This is the top of a robot's round, removable shell. People see it and touch it. Measures in mm from the drum's middle, x sideways, y rearward.

- Drum wall below: aluminium, 500 outside, 2 thick, joined all round.
- A steel frame lies directly under the deck. Four posts with M8 studs screw into it through the deck at (±75, -100) and (±111, 116), and press up to 450 N each on the deck.
- A lidar 60 across rises through at (0, -197). A trim plate 82 square covers the gap, with M3 screws on a 72 square.
- A raised housing stands on the deck behind. Inside, it is 196 wide and ends in an arc of radius 236.
- Within the housing, a bracket 166 wide comes up at y = 82, and cables and a hand must pass.
- One per robot, 200 a year.

The deck is welded to an aluminium wall, so it is aluminium too: 5052, which welds well, 3 mm thick. It need not carry the payload in bending, because the frame lies right under each post and the sheet is only squeezed there. The studs pass 9 mm holes.

A laser cuts the 500 mm disc and its openings. A router then rounds the top edge to 2 mm, where hands and clothes meet it.

The lidar's hole is 66 mm, so the lidar has 3 mm all round when the shell is lowered over it. The trim's screws go into threads tapped in the deck itself, where 3 mm gives M3 six turns.

The hatch is 170 mm wide, which clears the bracket by 2 mm a side. Its front edge is an arc that reaches forward to y = 53, and its rear edge follows a radius of 226 mm. That leaves a 10 mm ledge inside the housing's rear wall. Left sharp from the laser, the hatch's edges could cut a hand or chafe a cable. So its top and bottom edges get a 0.4 mm chamfer all round, before the deck is welded.

The model, in FreeCAD:

```python
"""Deck."""

import FreeCAD as App
import Part
from FreeCAD import Vector

DRUM_R = 250
DECK_T = 3
DECK_EDGE_R = 2
HATCH_X, HATCH_Y, HATCH_FRONT_R, HATCH_REAR_R = 85, 53, 210, 226
LIDAR_Y = -197
LIDAR_D = 60
TRIM_SCREW_PITCH = 72
POSTS = [(s * x, y) for x, y in ((75, -100), (111, 116)) for s in (1, -1)]
CLEAR = {3: 3.4, 4: 4.5, 5: 5.5, 6: 6.6, 8: 9}
EDGE_BREAK = 0.4  # on the hatch's edges, where a hand and cables pass
SIDES = (1, -1)


def grid(pitch, at=(0, 0)):
    """The four corners of a hole pattern."""
    return [(at[0] + i * pitch[0] / 2, at[1] + j * pitch[1] / 2) for i in SIDES for j in SIDES]


def rod(d, z0, z1, at=(0, 0)):
    return Part.makeCylinder(d / 2, z1 - z0, Vector(at[0], at[1], z0))


def bore(shape, d, z0, z1, at=((0, 0),)):
    return shape.cut([rod(d, z0, z1, p) for p in at])


TRIM_SCREWS = grid((TRIM_SCREW_PITCH, TRIM_SCREW_PITCH), (0, LIDAR_Y))

deck = rod(2 * DRUM_R, 0, DECK_T)
deck = deck.makeFillet(DECK_EDGE_R, [e for e in deck.Edges if e.CenterOfMass.z > DECK_T - 0.01])

hatch = rod(2 * HATCH_REAR_R, 0, DECK_T)
hatch = hatch.common(rod(2 * HATCH_FRONT_R, 0, DECK_T, (0, HATCH_Y + HATCH_FRONT_R)))
hatch = hatch.common(Part.makeBox(2 * HATCH_X, 2 * DRUM_R, DECK_T, Vector(-HATCH_X, -DRUM_R, 0)))
hatch = hatch.makeFillet(2, [e for e in hatch.Edges if e.BoundBox.ZLength > DECK_T / 2])
deck = deck.cut(hatch)
# The hatch is the only opening so far, so these are its top and bottom edges
deck = deck.makeChamfer(
    EDGE_BREAK,
    [e for e in deck.Edges if e.BoundBox.ZLength < 0.01 and e.BoundBox.XMax < DRUM_R / 2],
)

deck = bore(deck, LIDAR_D + 6, 0, DECK_T, [(0, LIDAR_Y)])
deck = bore(deck, CLEAR[8], 0, DECK_T, POSTS)
deck = bore(deck, 3, 0, DECK_T, TRIM_SCREWS)

result = deck
Part.show(result)
```
